Design the winding that reverses the Alnico magnet in one arm of a small four-armed stator. Forty are needed a year.

Datum: the motor's axis, with the arm running outwards at mid-height.

- The arm is 2.2 mm square with edges rounded to 0.3 mm. Its magnets lie from 1.4 to 2.9 mm; a steel tip continues to 3.96 mm.
- The same arms, with the same windings, stand at 90 degrees on either side.
- An iron ring of 8.0 mm bore rolls round the tips. It reaches from 1.7 mm below the arm's middle to 1.3 mm above it, and the winding and its tails must stay inside it.
- Two 0.5 mm solder pads lie 2.9 mm out, 2.2 mm to either side of the arm and 2.2 mm below its middle.
- Above the arm's middle there is 2.4 mm of room.

The field must reach 150 kA/m along the 1.5 mm magnet in a 60 microsecond pulse. Count on 7 A with the motor at 85 °C, provided that a winding has no more than 0.9 ohm cold. The magnets are already glued in and can't take soldering heat.

The field needs 150 kA/m × 1.5 mm = 225 ampere-turns, or 32 turns at 7 A. I wind 37.5, which gives 175 kA/m before losses in the gaps.

The wire is 0.1 mm copper, 0.12 mm over its enamel, with a bond coat that sets at 120 °C. It is wound straight on the arm. About 0.36 m gives 0.8 ohm.

The layers have 11, 10, 9 and 7.5 turns. Each lies in the grooves of the one below, so the winding holds its shape without cheeks. The odd half turn brings the two ends out on opposite flanks, one for each pad. Both tails drop to pad height and turn sideways to their pads with a 0.2 mm bend.

Four layers build up 0.435 mm. The winding starts 1.64 mm from the axis, which leaves over 0.4 mm to its neighbours and lets the wire pass them. It ends at 3.08 mm, just over the tip, so it covers most of the magnet.

The model, in build123d:

```python
"""Coil. Drawn about the motor's axis, with both tails. Only the turns on its outside are drawn singly"""

import math
from build123d import *

CARRIER_THICK = 1.6
FLEX_THICK = 0.3
COIL_PAD = (2.9, 2.2)  # along an arm, and to either side of it: open to an iron from above, 0.4 clear of the winding
ROTOR_HEIGHT = 3.0
ROTOR_PROUD = 0.2  # above the tips, so that they face the middle of the plain bore and don't draw the ring off its seat
BUSHING_THICK = 0.8
ARM_WIDTH = 2.2
ARM_HEIGHT = 2.2
ARM_EDGE = 0.3  # spares the wire's enamel
WIRE_D, COIL_PITCH, LAYER_STEP = 0.1, 0.12, 0.105  # the copper, the wire over its enamel, and the rise of a layer
LAYER_TURNS = (11, 10, 9, 7.5)
COIL_LENGTH = (LAYER_TURNS[0] + 1) * COIL_PITCH
COIL_BUILD = COIL_PITCH + (len(LAYER_TURNS) - 1) * LAYER_STEP
COIL_ROOM = 0.1  # for the wire to pass a finished neighbour as it is wound; the finished coils lie over 0.4 apart
COIL_ROOT = ARM_WIDTH / 2 + COIL_BUILD + COIL_ROOM
COIL_END = COIL_ROOT + COIL_LENGTH
TAIL_BEND = 0.2
FLEX_TOP = CARRIER_THICK + FLEX_THICK
ROTOR_BOTTOM = CARRIER_THICK + BUSHING_THICK
STATOR_BOTTOM = ROTOR_BOTTOM + ROTOR_HEIGHT - ROTOR_PROUD - ARM_HEIGHT
ARM_MIDDLE = STATOR_BOTTOM + ARM_HEIGHT / 2


def coil_tail(side):
    """Where an end of the wire leaves the arm's flank, where it meets the flex, and its pad: the start on side -1, the finish on side 1."""
    layer = len(LAYER_TURNS) - 1 if side > 0 else 0
    along = COIL_END - (layer / 2 + 1) * COIL_PITCH if side > 0 else COIL_END
    across = side * (ARM_WIDTH / 2 + COIL_PITCH / 2 + layer * LAYER_STEP)
    floor = FLEX_TOP + WIRE_D / 2 - ARM_MIDDLE
    return Vector(along, across, 0), Vector(along, across, floor), Vector(COIL_PAD[0], side * COIL_PAD[1], floor)


layers = [
    [(COIL_END - (layer / 2 + turn + 0.5) * COIL_PITCH, ARM_WIDTH / 2 + COIL_PITCH / 2 + layer * LAYER_STEP) for turn in range(math.ceil(turns) + 1)]
    for layer, turns in enumerate(LAYER_TURNS)
]
first, *middle, last = layers
with BuildPart() as coil:
    with BuildSketch(Plane.YZ, mode=Mode.PRIVATE) as arm:
        RectangleRounded(ARM_WIDTH, ARM_HEIGHT, ARM_EDGE)
    with BuildSketch():
        Polygon(first[-1], first[0], last[0], last[-1], align=None)
        with Locations(*first, *last, *[layer[end] for layer in middle for end in (0, -1)]):
            Circle(WIRE_D / 2)
    sweep(path=arm.sketch.wire())
    for side in (-1, 1):
        with BuildLine() as tail:
            FilletPolyline(*coil_tail(side), radius=TAIL_BEND)
        with BuildSketch(Plane(coil_tail(side)[0])):
            Circle(WIRE_D / 2)
        sweep(path=tail.wire())

result = coil.part
```
